- Last piece of a 500 kg robot: joins the final reducer to the customer's tool
- Datum: the reducer's output face, 160 mm across, with a 70 mm spigot 6 mm high and fourteen M10 threads on a 51 mm radius; a lip seal runs on its rim, in a fixed case whose front is 5 mm behind the datum
- Tool side: ISO 9409-1-200, face 26 mm ahead of the datum; M12 threads on a 200 mm circle, one 12 H7 pin hole, 125 H7 centring bore
- A fixed block stands beside it from radius 98 outward, up to 6 mm ahead of the datum
- A spring pin for zeroing points inward from that block, 1 mm behind the datum, its tip at radius 94. It needs a mark to drop into, 90° clockwise from the pin hole as seen from the tool
- Load: 500 kg, centred 200 mm ahead and 200 mm aside; torque 3 kN m at peak
- Hosed down; 800 a year

The 125 mm bore sets the layout. It is 16 mm deep, and its floor, 10 mm thick, takes the fourteen M10 screws, whose heads reach out to radius 59. At about 40 kN each they hold 14 x 40 x 0.15 x 0.051 = 4.3 kN m by friction, above the 3 kN m peak.

The tool plate is 250 mm across and 18 mm thick, so eleven M12 threads go right through and the twelfth place is the reamed pin hole. Behind it the body steps down to 184 mm. The M12 drills then come out in the open, and the flange turns inside the fixed block with 6 mm to spare. A 4 mm hole in that rim, 1.5 mm deep above its conical floor, is the zero mark.

The tool plate itself passes only 2 mm ahead of the block, and its threads are open toward it. A tool screw that goes more than 20 mm deep strikes the block when the flange turns, so the robot's manual must limit the screws to 18 mm, the thickness of the plate.

A skirt reaches 4 mm back over the output face's rim, with 0.5 mm of play, and keeps jets off the seal. The piece is round, so it is turned from a sawn disc of 42CrMo4, drilled from the tool side and, for the zero mark, from the rim, and blackened.

The model, in build123d:

```python
"""Tool flange. Its skirt ends on z = 0, so the reducer's output face lies on z = 4; Z points to the tool."""

import math
from typing import NamedTuple
from build123d import *

WAYS = {"+X": ((0, 1, 0), (1, 0, 0)), "-X": ((0, -1, 0), (-1, 0, 0)), "+Y": ((1, 0, 0), (0, 1, 0)),
        "-Y": ((1, 0, 0), (0, -1, 0)), "+Z": ((1, 0, 0), (0, 0, 1)), "-Z": ((1, 0, 0), (0, 0, -1))}
PITCH = {3: 0.5, 4: 0.7, 5: 0.8, 6: 1, 8: 1.25, 10: 1.5, 12: 1.75, 16: 2, 20: 2.5, 24: 3}
CLEARANCE = {3: 3.2, 4: 4.5, 5: 5.5, 6: 6.6, 8: 9, 10: 11, 12: 13.5, 16: 17.5, 20: 22}
HEAD = {3: 5.5, 4: 7, 5: 8.5, 6: 10, 8: 13, 10: 16, 12: 18, 16: 24, 20: 30}  # ISO 4762
LEAD_IN = 0.5
DRILL_POINT = 140
PILOT_PLAY = 0.1


def facing(way, x=0, y=0, z=0):
    """The place at x, y, z whose own Z points that way."""
    return Plane((x, y, z), *WAYS[way]).location


def polar(radius, angle):
    return radius * math.cos(math.radians(angle)), radius * math.sin(math.radians(angle))


def ring(radius, count, start=None):
    """Evenly spaced spots; they straddle the X axis unless a start is given."""
    return [polar(radius, (180 / count if start is None else start) + k * 360 / count) for k in range(count)]


CENTRE = [(0, 0)]


class Holes(NamedTuple):
    """Holes that go down from a plane: through, blind, reamed, tapped or tapped through. A sink (diameter, height) stands above it."""
    at: Location
    spots: list
    d: float
    depth: float
    kind: str = "through"
    sink: tuple = None
    fine: float = None
    deep: float = None
    point: float = DRILL_POINT

    @property
    def pitch(self):
        return self.fine or PITCH[self.d]

    @property
    def drilled(self):
        """Diameter and full depth of the drill."""
        if self.kind.startswith("tapped"):
            return self.d - self.pitch, self.deep or self.depth + 2 * self.pitch * (self.kind == "tapped")
        return (self.d - 0.3, self.depth + 2) if self.kind == "reamed" else (self.d, self.depth)


class Bolts(NamedTuple):
    """Cap screws across a joint face, whose Z points to their heads."""
    at: Location
    spots: list
    d: int
    length: int
    grip: float

    def placed(self, place):
        return self._replace(at=place * self.at)

    def tapped(self, through=None):
        depth = through or math.ceil(self.length - self.grip + 1.6 * PITCH[self.d])
        return Holes(self.at, self.spots, self.d, depth, "tapped through" if through else "tapped")

    def clear(self, sink=0):
        return Holes(self.at * Pos(0, 0, self.grip), self.spots, CLEARANCE[self.d], self.grip, sink=(HEAD[self.d] + 2, sink) if sink else None)


class Turned(NamedTuple):
    """A turned piece from z = 0: steps (diameter, up to z) outside and inside, grooves (diameter, z, width), middles of keyways."""
    outer: list
    inner: list = ()
    grooves: list = ()
    keyways: list = ()
    key_length: int = 18

    @property
    def length(self):
        return self.outer[-1][1]


class Reducer(NamedTuple):
    """A cycloidal reducer. Its output face lies on z = 0, its body below; `seat` and `gear` are depths under that face."""
    ratio: int
    rated: int
    kg: int
    carrier: float
    body: float
    flange: float
    length: float
    seat: float
    thick: float
    nose: float
    spigot: float
    gear: tuple
    case_bolts: Bolts
    carrier_bolts: Bolts


class Sector(NamedTuple):
    """A block on a reducer's flange, under some of its case screws: their first number and count, its radii, half its angle, its height and its grip.
    A stop has a buffer (wide, high, long) at each end, and a dowel and a diamond pin at this angle."""
    unit: Reducer
    first: int
    count: int
    inner: float
    outer: float
    half: float
    height: float
    grip: float
    buffer: tuple = None
    pinned: float = 0

    @property
    def angle(self):
        return (self.first + self.count / 2) * 360 / len(self.unit.case_bolts.spots)

    @property
    def place(self):
        return Pos(0, 0, self.unit.thick - self.unit.seat) * Rot(0, 0, self.angle)

    @property
    def bolts(self):
        """The longer screws that pass through it, and the rest of the ring."""
        whole = self.unit.case_bolts
        spots, more = whole.spots[self.first:] + whole.spots[:self.first], round(self.place.position.Z + self.grip - whole.at.position.Z - whole.grip)
        return whole._replace(spots=spots[:self.count], length=whole.length + more, grip=whole.grip + more), whole._replace(spots=spots[self.count:])

    @property
    def holes(self):
        return self.bolts[0]._replace(at=Rot(0, 0, -self.angle), grip=self.grip).clear(self.height - self.grip)

    @property
    def ends(self):
        """The places of its two buffers."""
        return [Rot(0, 0, side * self.half) * facing(way, (self.inner + self.outer) / 2, 0, self.height - self.buffer[1] / 2) for side, way in ((1, "+Y"), (-1, "-Y"))]

    def dowels(self, at):
        return Holes(at, [polar(math.hypot(*self.unit.case_bolts.spots[0]), side * self.pinned) for side in (1, -1)], DOWEL[0], DOWEL[1] / 2 + 1, "reamed")

    @property
    def dowel_ways(self):
        """Open the dowel holes to the top, for reamer and drift."""
        return self.dowels(Pos(0, 0, self.height))._replace(d=CLEARANCE[DOWEL[0]], depth=self.height - DOWEL[1] / 2, kind="blind")

    def lug_faces(self, turns):
        """The places where the buffers land when the block has turned a little past both ends of its range."""
        return [Rot(0, 0, turn) * self.place * end * Pos(0, 0, self.buffer[2]) for turn, end in zip((max(turns) + OVERRUN, min(turns) - OVERRUN), self.ends)]


class Belt(NamedTuple):
    """Teeth of the belt and of its two pulleys, their centre distance, and where its tension roller is screwed on: along and aside from the small pulley."""
    teeth: int
    small: int
    large: int
    centres: float
    roller: tuple


A2_OUT, A2_UP, LINK_LENGTH, A4_OFFSET, FOREARM, HAND = 500, 1045, 1300, 55, 1025, 290
LINK_LEAN = 21
ARM_RISE = 10
LINK = Pos(A2_OUT, 0, A2_UP) * Rot(0, -LINK_LEAN, 0)
ELBOW = LINK * Pos(0, 0, LINK_LENGTH) * Rot(0, LINK_LEAN - ARM_RISE, 0)
ARM = ELBOW * Pos(0, 0, A4_OFFSET)
WRIST = ARM * Pos(FOREARM, 0, 0)
BELOW_ARM = Pos(0, 0, -A4_OFFSET)
A5 = Reducer(120, 3400, 42, 200, 236, 286, 124, 92, 22, 5, 80, (90, 119), Bolts(Pos(0, 0, -92), ring(130.5, 20), 8, 35, 22), Bolts(Pos(), ring(86, 18), 10, 45, 28))
A6 = Reducer(73, 1700, 21, 160, 192, 230, 108, 82, 32, 5, 70, (69, 99), Bolts(Pos(0, 0, -82), ring(104.5, 16), 8, 35, 23), Bolts(Pos(), ring(51, 14), 10, 25, 10))
BEARINGS = {"6002": (15, 32, 9), "6302": (15, 42, 13), "6005": (25, 47, 12), "6205": (25, 52, 15), "6908": (40, 62, 12),
            "6405": (25, 80, 21), "6009": (45, 75, 16), "6914": (70, 100, 16)}
TUBE_NEEDLES = (25, 37, 17)  # RNA4904
PULLEY_RACE, PULLEY_NEEDLES = (25, 30, 18), (30, 42, 17)  # the two rings of a sealed NA4905
SHAFT_CLIPS = {15: (14.3, 1, 3.6), 25: (23.9, 1.2, 4.2), 45: (42.5, 1.75, 6), 70: (67, 2.5, 8.1)}  # DIN 471: groove, thickness, lug
KEYS = {15: (5, 5, 3), 25: (6, 4, 2.5), 45: (6, 4, 2.5)}  # DIN 6885, the low form on tubes: width, height, depth in the shaft
OVERRUN = 1.5
DOWEL = (12, 30)
SHORT_GAUGE_PIN = 21
GAUGE_GAP = 2
A6_BLOCK = Sector(A6, 15, 2, 98, 117, 17.5, 56, 16)


def notch(at):
    """The cone that a zeroing cartridge's pin drops into."""
    return Holes(at, CENTRE, 4, 1.5, "blind", point=118)


def clip_groove(d, z, way=1):
    """The groove of a shaft circlip that lies against z, on that side of it."""
    groove, thick, _ = SHAFT_CLIPS[d]
    return groove, z if way > 0 else z - thick - 0.1, thick + 0.1


A1_MOTOR_FACE = 545
A2_MOTOR_FACE = -20
A1_MOTOR = facing("-Z", z=A1_MOTOR_FACE) * Rot(0, 0, 180)
A2_MOTOR = facing("-Y", A2_OUT, A2_MOTOR_FACE, A2_UP) * Rot(0, 0, 180)
A4_BELT, A5_BELT = Belt(69, 24, 32, 159.5, (79.8, -44)), Belt(65, 24, 24, 159.8, (79.9, -38.1))
A5_WRIST_BELT, A6_WRIST_BELT = Belt(108, 24, 48, 284.2, (63.3, 49.7)), Belt(91, 24, 48, 213.6, (64, -45.9))
PULLEY_FACE = 22
PULLEY_FLANGE = 3
INNER_BELT_Y = -143
OUTER_BELT_Y = -177
ARM_REAR = -255
ARM_FAR = 150
MOTOR_ZS = (-A4_BELT.centres, A5_BELT.centres)
A3_MOTOR = BELOW_ARM * facing("-Y", y=ARM_FAR) * Rot(0, 0, 180)
WRIST_MOTORS = [facing("+X", ARM_REAR, 0, z) for z in (*MOTOR_ZS, 0)]  # A4, A5, A6
A5_FACE = 180
A6_FACE = 264
CROSS_X = (-A5_WRIST_BELT.centres, -A6_WRIST_BELT.centres)
MITRE_FRONT = 21
MITRE_END = 42
MESH_TURN = 45
SHAFT_TIP = 17
SPACER = 8
GEAR_BEARING, PULLEY_BEARING = MITRE_END + SPACER, 114  # near faces of a cross shaft's bearings: the balls locate it, the needles take its belt's pull
PULLEY_HUB, NEEDLE_INSET = PULLEY_BEARING + PULLEY_RACE[2], (PULLEY_RACE[2] - PULLEY_NEEDLES[2]) / 2
FORK_NECK_D = 232
BELT_FLOOR = -130
CARTRIDGE_DEPTH = 86
BALL_SUNK, NEEDLE_SEAT = (z + BELT_FLOOR + CARTRIDGE_DEPTH for z in (GEAR_BEARING, PULLEY_HUB - NEEDLE_INSET))  # depths in block and trunnion
BLOCK_SEAT, TRUNNION_SEAT = (BALL_SUNK + BEARINGS[name][2] for name in ("6005", "6205"))
TRUNNION_PLACE = facing("-Y", y=BELT_FLOOR + CARTRIDGE_DEPTH)
TRUNNION = Turned([(70, 54), (140, 70), (78, 74.5), (70.018, 98.5)], [(52, TRUNNION_SEAT), (PULLEY_NEEDLES[1], NEEDLE_SEAT), (38, 94), (54, 98.5)], [clip_groove(70, 90.5)])
FLANGE_SKIRT = 4  # reaches back over the carrier and shields its seal
FLANGE_LENGTH = HAND - A6_FACE + FLANGE_SKIRT
TOOL_FLANGE = Turned([(184, 12), (250, FLANGE_LENGTH)], [(A6.carrier + 1, FLANGE_SKIRT), (A6.spigot + PILOT_PLAY, 14), (125, FLANGE_LENGTH)])  # ISO 9409-1-200-M12
A4_GAUGE, A6_GAUGE = (facing("+X", d / 2 + GAUGE_GAP + SHORT_GAUGE_PIN, 0, z) for d, z in ((FORK_NECK_D, 33), (TOOL_FLANGE.outer[0][0], 49)))
FLANGE_NOTCH = notch(Pos(0, 0, FLANGE_SKIRT) * A6_BLOCK.place * A6_GAUGE * Pos(0, 0, -GAUGE_GAP - SHORT_GAUGE_PIN))
TOOL_SPOTS = ring(100, 12, 90)
TOOL_FLANGE_HOLES = [A6.carrier_bolts.placed(Pos(0, 0, FLANGE_SKIRT)).clear(), Holes(Pos(0, 0, TOOL_FLANGE.length), TOOL_SPOTS[1:], 12, 18, "tapped through"),
                     Holes(Pos(0, 0, TOOL_FLANGE.length), TOOL_SPOTS[:1], 12, 12, "reamed")]


def cross_shaft(hub_y, hub, hollow=False):
    """From the gear's end: gear seat, collar between the bearings, seat for a pulley's hub of this length. A circlip holds each."""
    gear, pulley = MITRE_FRONT - SHAFT_TIP, -hub_y - SHAFT_TIP
    end = pulley + hub + (3.5 if hollow else 4)
    return Turned([(D25, GEAR_BEARING + BEARINGS["6205" if hollow else "6005"][2] - SHAFT_TIP), (30, PULLEY_BEARING - SHAFT_TIP), (D25, end)], [(21, 3), (17, end)] if hollow else (),
                  [clip_groove(25, gear, -1), clip_groove(25, pulley + hub)], [gear + 11, pulley + 10])


D25 = 25.012
D45 = 45.015
LAND45 = 44.99
PULLEY_LENGTH = PULLEY_FLANGE + PULLEY_FACE
COUPLING_GAP = 8
A6_INPUT_SHAFT = Turned([(D25, 54), (32, 130), (19, 148), (24, 178)], (), [clip_groove(25, MITRE_FRONT - SHAFT_TIP, -1)], [15])
A4_PULLEY_SHAFT = Turned([(36, 106), (D25, 151)], [(21.6, 38), (0, 151)], (), [118])
A5_PULLEY_SHAFT = Turned([(36, 72), (D25, 151)], [(21.6, 38), (0, 151)], (), [84])
A4_TUBE_X = -145.5
A5_TUBE_X = -176
A6_SHAFT_X = -204
A4_TUBE = Turned([(LAND45, 37), (D45, 56), (48, 540), (50, 562.5), (D45, 579), (LAND45, 665.5)], [(36.985, TUBE_NEEDLES[2]), (35, 658.5), (37, 665.5)],
                 [clip_groove(45, z, way) for z, way in ((7.5, -1), (7.5 + PULLEY_LENGTH, 1), (578.5, 1))], [20.5, 647.5])
A5_TUBE = Turned([(D25, 899.8)], [(21, 3), (17, 180), (16.7, 874), (17, 899.8)], [clip_groove(25, z, way) for z, way in ((4, -1), (4 + PULLEY_LENGTH, 1), (895.8, 1))], [16, 884.8])  # sealed at its rear: the bushes run in the fork's oil
A6_SHAFT = Turned([(15, 1068.5)], (), [clip_groove(15, z, way) for z, way in ((25, 1), (973.4, -1), (994.4, 1), (1056, -1), (1065, 1))], [13, 984])
A5_CROSS_SHAFT, A6_CROSS_SHAFT = (cross_shaft(y + PULLEY_FLANGE, PULLEY_LENGTH) for y in (OUTER_BELT_Y, INNER_BELT_Y))
A6_HOLLOW_SHAFT = cross_shaft(-PULLEY_HUB, 21, True)
A5_THROUGH_PLACE = facing("-Y", y=A5_FACE - A5.gear[0])
A5_THROUGH_SHAFT = Turned([(15, 295)], (), [clip_groove(15, 249, -1), clip_groove(15, 292)], [17, 278], 25)  # h6: bearing and keyed pulley go on by hand, between the circlips


def outline(points, at=Location()):
    """A closed outline through (x, y), or (x, y, corner radius)."""
    with BuildSketch() as sketch:
        turning = sum(a[0] * b[1] - a[1] * b[0] for a, b in zip(points, [*points[1:], points[0]]))
        Polygon(*[p[:2] for p in (points if turning > 0 else points[::-1])], align=None)
        for x, y, radius in (p for p in points if len(p) == 3):
            fillet(sketch.vertices().sort_by_distance((x, y, 0))[0], radius)
    return at * sketch.face()


def spin(points, at=Location(), mode=Mode.ADD):
    """Revolves a section of (radius, z) about the Z of that place."""
    revolve(outline(points, at * Plane.XZ.location), Axis(at.position, Plane(at).z_dir), mode=mode)


def hoop(inner, outer, low, high, at=Location(), mode=Mode.ADD):
    spin([(inner / 2, low), (outer / 2, low), (outer / 2, high), (inner / 2, high)], at, mode)


def cutter(section):
    return Solid.revolve(Face(Wire.make_polygon([(r, 0, z) for r, z in section])), 360, Axis.Z)


def drill(patterns):
    cutters = []
    for holes in patterns:
        d, depth = holes.drilled
        point = 0 if holes.kind.endswith("through") else d / 2 / math.tan(math.radians(holes.point / 2))
        mouth = [(0, holes.sink[1]), (holes.sink[0] / 2, holes.sink[1]), (holes.sink[0] / 2, 0)] if holes.sink else [(0, 0)]
        pilot = [(d / 2, -holes.depth), (d / 2, -depth)] if depth > holes.depth else []
        hole = cutter([*mouth, (holes.d / 2, 0), (holes.d / 2, -holes.depth), *pilot, (0, -depth - point)])
        cutters += [hole.moved(holes.at * Pos(x, y)) for x, y in holes.spots]
    if cutters:
        add(cutters, mode=Mode.SUBTRACT)


def steps_line(steps, inside=False):
    """(radius, z) along a row of steps, with a lead-in on every edge that stands out."""
    line, start, way = [], 0, 1 if inside else -1
    for k, (d, end) in enumerate(steps):
        proud = [d > 0 and (not 0 <= n < len(steps) or way * (steps[n][0] - d) > 2 * LEAD_IN) for n in (k - 1, k + 1)]
        line += [(d / 2 + way * LEAD_IN, start), (d / 2, start + LEAD_IN)] if proud[0] else [(d / 2, start)]
        line += [(d / 2, end - LEAD_IN), (d / 2 + way * LEAD_IN, end)] if proud[1] else [(d / 2, end)]
        start = end
    return line


def diameter_at(shape, z):
    return next(d for d, end in shape.outer if z < end)


def turn(shape):
    """The turned body with its grooves and keyways."""
    spin(steps_line(shape.outer) + steps_line(shape.inner or [(0, shape.length)], True)[::-1])
    for d, z, width in shape.grooves:
        hoop(d, diameter_at(shape, z) + 2, z, z + width, mode=Mode.SUBTRACT)
    for number in range(len(shape.keyways)):
        width, height, _ = KEYS[round(diameter_at(shape, shape.keyways[number]))]
        with BuildSketch(Plane(key_place(shape, number))) as slot:
            SlotOverall(shape.key_length, width, rotation=90)
        extrude(slot.sketch, height, mode=Mode.SUBTRACT)


def key_place(shape, number):
    d = round(diameter_at(shape, shape.keyways[number]))
    return facing("+X", d / 2 - KEYS[d][2], 0, shape.keyways[number])


def at(place, z):
    return place * Pos(0, 0, z)


motors = {"A1": A1_MOTOR, "A2": A2_MOTOR, "A3": ARM * A3_MOTOR, "A4": ARM * WRIST_MOTORS[0], "A5": ARM * WRIST_MOTORS[1], "A6": ARM * WRIST_MOTORS[2]}
a4_pulley_shaft, a5_pulley_shaft = at(motors["A4"], COUPLING_GAP), at(motors["A5"], COUPLING_GAP)
a4_tube, a5_tube, a6_shaft = (ARM * facing("+X", x) for x in (A4_TUBE_X, A5_TUBE_X, A6_SHAFT_X))
a5_cross, a6_cross, a6_hollow = (WRIST * facing("-Y", x) * Rot(0, 0, MESH_TURN) for x in (*CROSS_X, 0))
a6_input, a5_through = WRIST * facing("+X"), WRIST * A5_THROUGH_PLACE
shafts = {25: {"A4 pulley shaft": (A4_PULLEY_SHAFT, a4_pulley_shaft), "A5 pulley shaft": (A5_PULLEY_SHAFT, a5_pulley_shaft), "A5 drive tube": (A5_TUBE, a5_tube),
               "A5 cross shaft": (A5_CROSS_SHAFT, at(a5_cross, SHAFT_TIP)), "A6 cross shaft": (A6_CROSS_SHAFT, at(a6_cross, SHAFT_TIP)),
               "A6 hollow shaft": (A6_HOLLOW_SHAFT, at(a6_hollow, SHAFT_TIP)), "A6 input shaft": (A6_INPUT_SHAFT, at(a6_input, SHAFT_TIP))},
          45: {"A4 drive tube": (A4_TUBE, a4_tube)}, 15: {"A6 drive shaft": (A6_SHAFT, a6_shaft), "A5 through shaft": (A5_THROUGH_SHAFT, a5_through)},
          70: {"Trunnion": (TRUNNION, WRIST * TRUNNION_PLACE)}}
clips, clips_of = {d: [] for d in shafts}, {}
for d, row in shafts.items():
    for name, (shape, place) in row.items():
        clips_of[name] = [f"Shaft circlip {d}-{len(clips[d]) + n + 1}" for n in range(len(shape.grooves))]
        clips[d] += [at(place, z + 0.05) for _, z, _ in shape.grooves]
shape = TOOL_FLANGE
holes = [*TOOL_FLANGE_HOLES, FLANGE_NOTCH]

with BuildPart() as part:
    turn(shape)
    drill(holes)

result = part.part
```
